- Purpose: the turning inner member of a robot joint's output, at 25 rpm, between bearing, seal and torque flange. It carries 27.5 N m of tilt; the joint's 82 N m goes from the flange straight to the next link.
- Datum: the front face, on which the flange (87 across, bore 70 H6, 3.5 deep) seats, sealed against grease. Distances run backward.
- Screws from the front: M4 on a 77 circle at 5° + 22.5°k (sixteen) and 38.75° + 90°k (four). A 3 mm dowel at 331.25° reaches 4 in.
- Lip seal for 87 mm; lips at 0.9 and 4.0. The hub enters it from the front.
- Bearing bore 80, from 8.0 to 16.0, with a 0.2 shim ahead of it. Its ring must stand 0.03 proud.
- A ring behind clamps the bearing: M3 on a 73.5 circle at 45°k, lip 66.42 across, 1 high.
- A 65 mm gear ring passes in through the bore from the front and needs guiding.
- Quantity: 3,000 a year.

Bearing, seal and flange must share one axis, so the hub is turned from 42CrMo4 tube, and journal, seal track and spigot are ground on one arbor. The track is left unhardened: at 25 rpm it passes the lips at only 0.11 m/s. A 30° cone behind it opens the seal during assembly.

The journal is 80.01 across and ends at 15.97, which leaves the bearing 0.03 proud for the clamp. The 70.01 spigot has an O-ring groove with a land on either side.

The M4 threads are 6 deep, and their core holes end at 7.1. The journal begins at 7.8, and a core hole reaches radius 40.15 against the journal's 40.0, so deeper holes would break through the bearing seat.

The front of the bore is a 65.3 land that guides the gear ring. Behind it the bore opens to 66.5, which also receives the clamp ring's lip.

CAD program (FreeCAD, mm):

```python
"""Output hub. Runs in the crossed roller bearing and the big seal, and takes the next link's sixteen screws.

The hub's front face lies on z = 0, with +z toward the flange. A name that ends in _AT is a station measured from the flange's front face, 14 ahead of that.
"""

import math
import FreeCAD as App
import Part
from FreeCAD import Vector

TIGHT = 0.01  # oversize of journal and spigot, so that no play takes the gear off centre; both are ground to grade 5
DOWEL_PLAY = 0.05
SHIM_T, NIP = 0.2, 0.03  # a shim, graded in steps of 0.02, makes each ring of the output bearing stand proud by the nip, so that the screws clamp it
EDGE = 0.3  # edge break
LEAD_IN = 0.5
PITCH = {2: 0.4, 2.5: 0.45, 3: 0.5, 4: 0.7}
RUN_OUT = 1.6  # pitches of core hole below a thread
O_GROOVE_W = 1.4
O_GROOVE_DEEP = 0.75
SENSOR_D, SENSOR_T = 87, 14
LINK_PCD = 77
LINK_ANGLES = [5 + 22.5 * k for k in range(16)]
FLANGE_SCREW_ANGLES = [LINK_ANGLES[1] + 11.25 + 90 * k for k in range(4)]
DOWEL_D, DOWEL_L, DOWEL_PROUD, DOWEL_ANGLE = 3, 24, 6, LINK_ANGLES[14] + 11.25
HUB_PILOT_D = 70
RING_AT = -SENSOR_T
CROSS_BORE = 80
CROSS_W = 8
CROSS_AT = -22
OUTPUT_HUB_BORE, HUB_PILOT_H, LINK_THREAD = 66.5, 3.2, 6
GUIDE_D, GUIDE_AT = 65.3, -16  # this land of the hub's bore guides the gear ring, and the disc that carries it, until the flange meets its pilot
HUB_CONE_D, HUB_CONE_ANGLE = 83.5, 30  # lead-in for the output seal
CLAMP_AT = CROSS_AT - CROSS_W
CLAMP_PCD, CLAMP_ANGLES, CLAMP_THREAD = 73.5, [45 * k for k in range(8)], 6.4


def polar(radius, angle):
    return radius * math.cos(math.radians(angle)), radius * math.sin(math.radians(angle))


def bolt_circle(pcd, angles):
    return [polar(pcd / 2, a) for a in angles]


def cone_length(d, small_d, angle):
    return (d - small_d) / 2 / math.tan(math.radians(angle))


def core(size):
    return size - PITCH[size]


def on_front(z, points):
    return [App.Placement(Vector(x, y, z), App.Rotation()) for x, y in points]


def on_back(z, points):
    return [App.Placement(Vector(x, y, z), App.Rotation(Vector(1, 0, 0), 180)) for x, y in points]


def broken(corners):
    """The points (r, z) of a section whose corners (r, z, chamfer) are chamfered."""
    points = []
    for before, (r, z, *cut), after in zip(corners[-1:] + corners, corners, corners[1:] + corners):
        if not cut:
            points.append((r, z))
            continue
        for other in (before, after):
            share = cut[0] / math.dist((r, z), other[:2])
            points.append((r + (other[0] - r) * share, z + (other[1] - z) * share))
    return points


def turned(corners):
    """A round piece, from the corners of its half section."""
    points = [Vector(r, 0, z) for r, z in broken(corners)]
    face = Part.Face(Part.makePolygon(points + points[:1]))
    return face.revolve(Vector(0, 0, 0), Vector(0, 0, 1), 360)


def band(bore, d, front, back):
    return [(bore / 2, front), (d / 2, front), (d / 2, back), (bore / 2, back)]


def o_groove(d, z):
    """Groove for a 1 mm cord in a spigot, from its front flank at z."""
    return band(d - 2 * O_GROOVE_DEEP, d + 1, z, z - O_GROOVE_W)


def plain_hole(places, d, depth, mouth=0.2):
    """A hole with a chamfered mouth, at each place."""
    hole = turned([(0, 0), (d / 2 + mouth, 0), (d / 2, -mouth), (d / 2, -depth), (0, -depth)])
    return [hole.transformed(p.toMatrix()) for p in places]


def tapped_hole(places, size, depth, mouth=0.1):
    """A blind thread with the core hole that the tap needs below it, at each place."""
    core_depth = depth + RUN_OUT * PITCH[size]
    hole = turned([
        (0, 0), (size / 2 + mouth, 0), (size / 2, -mouth), (size / 2, -depth),
        (core(size) / 2, -depth), (core(size) / 2, -core_depth), (0, -core_depth)])
    return [hole.transformed(p.toMatrix()) for p in places]


HUB_SHOULDER, HUB_BACK = CROSS_AT + SHIM_T - RING_AT, CLAMP_AT - RING_AT + NIP
HUB_GROOVE_Z = HUB_PILOT_H - 1
DOWEL_DEEP = DOWEL_L - DOWEL_PROUD - SENSOR_T + 1.5
HUB_SPIGOT_D, HUB_JOURNAL_D, HUB_CONE_Z = HUB_PILOT_D + TIGHT, CROSS_BORE + TIGHT, HUB_SHOULDER + cone_length(SENSOR_D, HUB_CONE_D, HUB_CONE_ANGLE)
OUTPUT_HUB_SECTION = [
    (GUIDE_D / 2, HUB_PILOT_H, LEAD_IN), (HUB_SPIGOT_D / 2, HUB_PILOT_H, EDGE), (HUB_SPIGOT_D / 2, 0), (SENSOR_D / 2, 0, EDGE), (SENSOR_D / 2, HUB_CONE_Z),
    (HUB_CONE_D / 2, HUB_SHOULDER), (HUB_JOURNAL_D / 2, HUB_SHOULDER), (HUB_JOURNAL_D / 2, HUB_BACK, LEAD_IN), (OUTPUT_HUB_BORE / 2, HUB_BACK, EDGE),
    (OUTPUT_HUB_BORE / 2, GUIDE_AT - RING_AT - 1), (GUIDE_D / 2, GUIDE_AT - RING_AT)]

hub = turned(OUTPUT_HUB_SECTION)
hub = hub.cut(turned(o_groove(HUB_PILOT_D, HUB_GROOVE_Z)))
holes = tapped_hole(on_front(0, bolt_circle(LINK_PCD, LINK_ANGLES + FLANGE_SCREW_ANGLES)), 4, LINK_THREAD)
holes += plain_hole(on_front(0, bolt_circle(LINK_PCD, [DOWEL_ANGLE])), DOWEL_D + DOWEL_PLAY, DOWEL_DEEP)
holes += tapped_hole(on_back(HUB_BACK, bolt_circle(CLAMP_PCD, CLAMP_ANGLES)), 3, CLAMP_THREAD)
hub = hub.cut(holes)

result = hub
Part.show(result)
```
